A helicopter's motor drives its rotor gear through this part, at 9,600 rpm with 2.9 N m continuously and 3.9 at peak. The gear is acetal, module 1.5 with 112 teeth and 18 mm wide, on a centre distance of 94.95 mm, and the ratio must be 8 to 1. Measured from the free end of the 10 mm motor shaft toward the motor, the gear's face runs from -1.5 to 16.5 mm, two flats for screws lie 90° apart with their middle at 21.5 mm, and the motor's mount begins at 26.5 mm; 20 are needed a year, and the part must come off for service.

Eight to one against 112 teeth means 14 teeth. Without correction a hob would undercut so few, so the profile is shifted by 0.3 module; about 0.18 is enough to avoid it. The shift also fits the given centre distance.

At peak the teeth carry 3.9 N m / 10.5 mm = 371 N. The acetal gear is the weaker partner, so 42CrMo4 bar as sold, about 30 HRC, needs no further hardening. The blank is turned and reamed, then hobbed.

The toothed part is 19 mm wide, half a millimetre beyond the gear at each end, so the plastic wears evenly over its whole width. Behind it an 18 mm hub, just under the 18.15 mm root circle, lets the hob run out. It holds two M4 set screws at 90° that bear on the shaft's flats, and ends 0.5 mm short of the mount. A lead-in at that end guides it on to the shaft.

CAD program (CadQuery, mm):

```python
"""Pinion. z runs toward the motor from the toothed end, which lies 2 mm beyond the free end of the motor's shaft."""

from math import acos, cos, degrees, pi, radians, sin, tan
import cadquery as cq

LEAD = 0.4
MODULE = 1.5
PINION_TEETH = 14
PINION_SHIFT = 0.3
BACKLASH = 0.2
MOTOR_SHAFT = 10
PINION_W = 19
PINION_HUB = (18, 28)
PINION_SCREWS = (0, 90)


def polar(r, angle):
    return (r * cos(radians(angle)), r * sin(radians(angle)))


def teeth(count, shift=0):
    """An involute gear's outline, with a tooth on +x."""
    pitch_r, angle = MODULE * count / 2, radians(20)
    base, root, tip = pitch_r * cos(angle), pitch_r - (1.25 - shift) * MODULE, pitch_r + (1 + shift) * MODULE
    involute = lambda r: tan(a := acos(min(base / r, 1))) - a
    half = lambda r: degrees(((pi / 2 + 2 * shift * tan(angle)) * MODULE - BACKLASH) / (2 * pitch_r) + involute(pitch_r) - involute(r))
    middle, step = (base + tip) / 2, 360 / count
    outline = cq.Workplane("XY").moveTo(*polar(root, -half(base)))
    for k in range(count):
        mid = k * step
        outline = (
            outline.lineTo(*polar(base, mid - half(base)))
            .threePointArc(polar(middle, mid - half(middle)), polar(tip, mid - half(tip)))
            .threePointArc(polar(tip, mid), polar(tip, mid + half(tip)))
            .threePointArc(polar(middle, mid + half(middle)), polar(base, mid + half(base)))
            .lineTo(*polar(root, mid + half(base)))
            .threePointArc(polar(root, mid + step / 2), polar(root, mid + step - half(base)))
        )
    return outline.close()


PINION_SCREW = (PINION_W + PINION_HUB[1]) / 2

hub = cq.Workplane("XY").circle(PINION_HUB[0] / 2).extrude(PINION_HUB[1])

result = (
    teeth(PINION_TEETH, PINION_SHIFT)
    .extrude(PINION_W)
    .union(hub)
    .faces(">Z")
    .workplane()
    .hole(MOTOR_SHAFT)
    .faces(">Z")
    .edges(cq.selectors.RadiusNthSelector(0))
    .chamfer(LEAD)
)

screw = cq.Workplane("YZ", origin=(0, 0, PINION_SCREW)).circle(4 / 2).extrude(PINION_HUB[0])
for angle in PINION_SCREWS:
    result = result.cut(screw.rotate((0, 0, 0), (0, 0, 1), angle))
```
